The plate closes the underside of a Y-shaped gripper body, spreads its air and sits on the robot. Datum: centre axis, first arm at 0°, others at 120 and 240°. Sizes in mm.

1. Body outline: arm tips at 75, 47 wide; hollow flanks of radius 65 centred 112.6 out, at 60, 180 and 300°.
2. Body screws M3, along/across each arm: 24/0, 36/±26, 69/0. Body dowels, 4 mm: (34, 10), (-40, 0).
3. Robot: M6 bolts at 60, 180, 300° and 5 mm pins at 90, 270°, all on radius 30.
4. Hub, on radius 8.5: M2.5 screws 10° behind each arm, 2.5 mm dowels at 21 and 141°.
5. Opening air: from radius 42 at 300° to radius 8.5, 44° behind each arm. Closing air: from radius 42 at 60° to radius 16.8 at 44°. Up to 8 bar.
6. Seal: 2 mm NBR sheet.
7. Jaw pins at radius 38 on each arm are reached from below.
8. An 8 mm rod passes the centre. 300 a year.

Two air networks have to share one plate without crossing. I run the opening air round a duct of 15 mm radius that covers 240°, with spurs to the hub, and bring the closing air in through the gap that is left.

The plate is 5 mm 6061, milled and anodised. The gasket lies in a recess 1.6 mm deep, so the 2 mm sheet is squeezed 20% while plate and body meet metal to metal. The ducts are 2.4 mm wide and reach 2.3 mm below the top face, which leaves 2.7 mm of floor.

All screws are countersunk from below, because that face lies on the robot. The robot's pin holes are reamed 5.01 mm, since anodising closes them a little. An M6 thread under each jaw pin takes a plug once the pin is in. Two M3 threads under the air inlets allow direct feed and are otherwise plugged.

CAD program (CadQuery, mm):

```python
"""Bottom plate."""

from math import atan2, cos, degrees, dist, radians, sin
import cadquery as cq

ARMS = (0, 120, 240)
FLANKS = (60, 180, 300)
CLEARANCE = {2: 2.4, 2.5: 2.9, 3: 3.4, 6: 6.6}  # ISO 273, medium
SUNK_HEAD = {2: 4.48, 2.5: 5.6, 3: 6.72}  # ISO 10642
PLATE_M, DIRECT_M, HUB_M, ACCESS_M = 3, 3, 2.5, 6  # plate screws, direct ports, hub screws, access plugs
LEAD_IN = 0.3
EDGE = 0.4
TIP_R = 75
ARM_TOP_W = 47
ARM_FOOT_W = 65
FLANK_R = 65
FLANK_CENTRE = (ARM_FOOT_W / 2 + FLANK_R) / sin(radians(60))
MOUNT_R = 30  # three M6 bolts on a 60 mm circle
MOUNT_D = CLEARANCE[6]
BORE_D = 10
PLATE_T = 5
FOOT_Z = PLATE_T  # plate and housing meet metal to metal
RECESS_DEPTH = 1.6
GASKET_LAND = 3
GASKET_ROOM = 0.5
PLATE_SCREWS = ((24, 0), (36, 26), (36, -26), (69, 0))  # along and across each arm
DOWELS = ((34, 10), (-40, 0))
DOWEL_SLIP = 0.03
LOCATOR_D, LOCATOR_ANGLES = 5, (90, 270)  # H7, on the bolt circle, for the adapter's ISO 2338 pins
LOCATOR_OVER = 0.01  # reamed over by what anodising closes them
DUCT_W, DUCT_DEPTH = 2.4, 2.3  # air ducts in the plate
DUCT_RING_R, DUCT_KNEE_R, DUCT_KNEE_ANGLE = 15, 36, 41
PORT_R = 42
OPEN_PORT, CLOSE_PORT = 300, 60
JAW_R = 34.5  # inner face when open
WALL_T = 7  # the jaw's inner wall
SEAT_D = 24
FEED_Z = 9.8
RISER_R = 8.5
RISER_ANGLE = 44
HUB_SCREW_ANGLE = -10
HUB_DOWEL_D = 2.5
HUB_DOWEL_ANGLE = 21
HUB_DOWEL_SLIP = 0.02
PIN_D = 4
JAW_PIN_X = WALL_T / 2


def polar(r, angle):
    return r * cos(radians(angle)), r * sin(radians(angle))


def turned(point, angle):
    c, s = polar(1, angle)
    return point[0] * c - point[1] * s, point[0] * s + point[1] * c


JAW_PIN_R = JAW_R + JAW_PIN_X
MOUNTS = [polar(MOUNT_R, a) for a in FLANKS]
PORTS = [polar(PORT_R, a) for a in (OPEN_PORT, CLOSE_PORT)]
SCREW_SPOTS = [turned(p, a) for a in ARMS for p in PLATE_SCREWS]
LOCATORS = [polar(MOUNT_R, a) for a in LOCATOR_ANGLES]
JAW_PINS = [polar(JAW_PIN_R, a) for a in ARMS]
OPEN_RISERS = [polar(RISER_R, a - RISER_ANGLE) for a in ARMS]
HUB_SCREWS = [polar(RISER_R, a + HUB_SCREW_ANGLE) for a in ARMS]
HUB_DOWELS = [polar(RISER_R, a + HUB_DOWEL_ANGLE) for a in ARMS[:2]]
FEED_R = SEAT_D / 2 + FEED_Z - FOOT_Z  # from here a hole rises at 45 degrees to the hub's gallery
FEED = polar(FEED_R, RISER_ANGLE)


def level(z):
    return cq.Workplane("XY", origin=(0, 0, z))


def from_above(body, points, z):
    return body.copyWorkplane(level(z)).pushPoints(points)


def from_below(body, points):
    """The underside's workplane looks down, so its y runs backwards."""
    underside = cq.Workplane(cq.Plane((0, 0, 0), (1, 0, 0), (0, 0, -1)))
    return body.copyWorkplane(underside).pushPoints([(x, -y) for x, y in points])


def body_blank():
    corners = [turned((TIP_R, j * ARM_TOP_W / 2), a) for a in ARMS for j in (-1, 1)]
    flanks = level(0).polarArray(FLANK_CENTRE, FLANKS[0], 360, 3).circle(FLANK_R).extrude(PLATE_T)
    return level(0).polyline(corners).close().extrude(PLATE_T).cut(flanks)


def duct_lines():
    """The straight air ducts: the opening and the closing feed, then spurs from the ring duct to two opening risers."""
    opening = [PORTS[0], polar(DUCT_KNEE_R, -DUCT_KNEE_ANGLE), OPEN_RISERS[0]]
    closing = [PORTS[1], polar(DUCT_KNEE_R, DUCT_KNEE_ANGLE), FEED]
    return [opening, closing, *[[polar(r, a - RISER_ANGLE) for r in (DUCT_RING_R, RISER_R)] for a in ARMS[1:]]]


def add_slots(body, lines, width, depth):
    for line in lines:
        for a, b in zip(line, line[1:]):
            middle = ((a[0] + b[0]) / 2, (a[1] + b[1]) / 2)
            angle = degrees(atan2(b[1] - a[1], b[0] - a[0]))
            slot = level(PLATE_T).center(*middle).slot2D(dist(a, b) + width, width, angle).extrude(-depth)
            body = body.union(slot)
    return body


def ducts():
    start = ARMS[1] - RISER_ANGLE
    middle, end = start + ARMS[2] / 2, start + ARMS[2]
    inner, outer = DUCT_RING_R - DUCT_W / 2, DUCT_RING_R + DUCT_W / 2
    ring = (
        level(PLATE_T)
        .moveTo(*polar(outer, start))
        .threePointArc(polar(outer, middle), polar(outer, end))
        .tangentArcPoint(polar(inner, end), relative=False)
        .threePointArc(polar(inner, middle), polar(inner, start))
        .tangentArcPoint(polar(outer, start), relative=False)
        .close()
        .extrude(-DUCT_DEPTH)
    )
    return add_slots(ring, duct_lines(), DUCT_W, DUCT_DEPTH)


def gasket_recess():
    """A disc under the hub, and a band along each feed."""
    width = DUCT_W + 2 * (GASKET_LAND + GASKET_ROOM)
    disc = level(PLATE_T).circle(DUCT_RING_R + width / 2).extrude(-RECESS_DEPTH)
    return add_slots(disc, duct_lines()[:2], width, RECESS_DEPTH)


plate = body_blank().faces("|Z").edges().chamfer(LEAD_IN)
plate = plate.cut(gasket_recess()).cut(ducts())

for spots, d in (([(0, 0)], BORE_D), (MOUNTS, MOUNT_D), (LOCATORS, LOCATOR_D + LOCATOR_OVER),
                 (PORTS, DIRECT_M), (JAW_PINS, ACCESS_M)):
    plate = from_below(plate, spots).cskHole(d, d + 2 * LEAD_IN, 90)

for spots, d, z in ((DOWELS, PIN_D + DOWEL_SLIP, PLATE_T),
                    (HUB_DOWELS, HUB_DOWEL_D + HUB_DOWEL_SLIP, PLATE_T - RECESS_DEPTH)):
    plate = from_above(plate, spots, z).cskHole(d, d + 2 * LEAD_IN, 90)

for spots, size in ((SCREW_SPOTS, PLATE_M), (HUB_SCREWS, HUB_M)):
    plate = from_below(plate, spots).cskHole(CLEARANCE[size], SUNK_HEAD[size] + EDGE, 90)

result = plate
```
